Ninety-six 0.2 ml tubes, 12 x 8 at 9 mm with a 17 degree cone, stand in this piece and must go from 4 to 99 °C at 3 °C/s or better. From the centre of its underside, six Peltier modules 35 mm square press on it at x 0 and ±36, y ±18, giving 350 W plus what they pump; an M3 screw comes up through each one's middle with 960 N and ends 5 mm above the underside. Each tube measures 5.6 mm across at z 12. Round the wells a 3 mm foam seal, 123 x 85 mm outside and 112 x 76 inside, is squeezed to about 2 mm by a retainer at z 5, whose opening is 110 x 74 mm. Two thermistors 2 mm wide and two thermal fuses of 4 x 15 mm must touch the metal from below, and no liquid may get through; 4,000 a year.

Speed means little metal that conducts well, so I mill 6061-T6 plate into separate tubular wells on a 3 mm base. That leaves about 127 g, or 114 J/K, and 350 W alone heats it at 3.1 °C/s.

The wells are 6.4 mm outside and 9 mm high. The cone is 5.6 mm at the mouth and 10 mm deep, so the wall grows from 0.4 mm at the top toward the base, where the heat enters. The 2.6 mm between wells leaves room for a slim cutter.

The base is 124 x 86 mm, so a flange runs round the wells for the seal. Each screw gets a boss between four wells, its top 8.5 mm above the underside, with a blind thread 5.8 mm deep; 1.9 mm of metal remains above the drilled hole, so nothing leaks through.

Underneath, two slots 1.8 mm deep run in from the long edges to the thermistors over each module row. Two shallow beds beside the modules take the fuses.

The model, in build123d:

```python
"""Block. 96 wells for 0.2 ml PCR tubes at the ANSI/SLAS 4 pitch."""

import math
from build123d import *

PITCH, COLUMNS, ROWS = 9, 12, 8
MOUTH, WELL_DEPTH, WELL_CONE, WELL_D, WELL_H = 5.6, 10, 17, 6.4, 9
BLOCK, SENSOR_SLOT = (124, 86, 3), (2, 1.8, 23)
FUSE = (36, 39.5)
FUSE_D = 4
FUSE_L = 11
FUSE_BED = 1
CLAMP_BOSS = 8.5
CLAMP_DEPTH = 5.8
MODULES = [(x * PITCH, y * PITCH) for y in (-2, 2) for x in (-4, 0, 4)]  # a screw on disc springs clamps each through its middle with 960 N, 0.8 MPa
HIGH = (Align.CENTER, Align.CENTER, Align.MAX)


def tan(degrees):
    return math.tan(math.radians(degrees))


def rod(at, d, z0, z1):
    return Solid.make_cylinder(d / 2, z1 - z0, Plane((*at[:2], z0)))


def fuse_body():
    """A thermal fuse's case, where it is bedded in the block's underside."""
    with BuildPart() as case:
        with BuildSketch():
            SlotCenterToCenter(FUSE_L, FUSE_D)
            split(bisect_by=Plane.XZ)
        revolve(axis=Axis.X)
    return case.part.moved(Pos(*FUSE, FUSE_BED - FUSE_D / 2))


top, (width, depth, start) = BLOCK[2] + WELL_H, SENSOR_SLOT
with BuildPart() as block:
    with BuildSketch():
        RectangleRounded(*BLOCK[:2], 4)
    extrude(amount=BLOCK[2])
    with BuildSketch():  # a boss between four wells takes each clamp screw in a blind thread
        with Locations(MODULES):
            Rectangle(PITCH, PITCH)
            with PolarLocations(PITCH / 2, 4):
                Circle(1.25, mode=Mode.SUBTRACT)
    extrude(amount=CLAMP_BOSS)
    with Locations((0, 0, top)), GridLocations(PITCH, PITCH, COLUMNS, ROWS):
        Cylinder(WELL_D / 2, WELL_H, align=HIGH)
        Cone(MOUTH / 2 - WELL_DEPTH * tan(WELL_CONE / 2), MOUTH / 2, WELL_DEPTH, align=HIGH, mode=Mode.SUBTRACT)
    add([rod(at, d, 0, deep) for at in MODULES for d, deep in ((3, CLAMP_DEPTH), (2.5, CLAMP_DEPTH + 0.8))], mode=Mode.SUBTRACT)
    add([Rot(Z=turn) * fuse_body() for turn in (0, 180)], mode=Mode.SUBTRACT)
    with BuildSketch():  # a thermistor lies over each row of modules
        with Locations((0, start + 20), (0, -start - 20)):
            SlotCenterToCenter(40, width, rotation=90)
    extrude(amount=depth, mode=Mode.SUBTRACT)

result = block.part
```
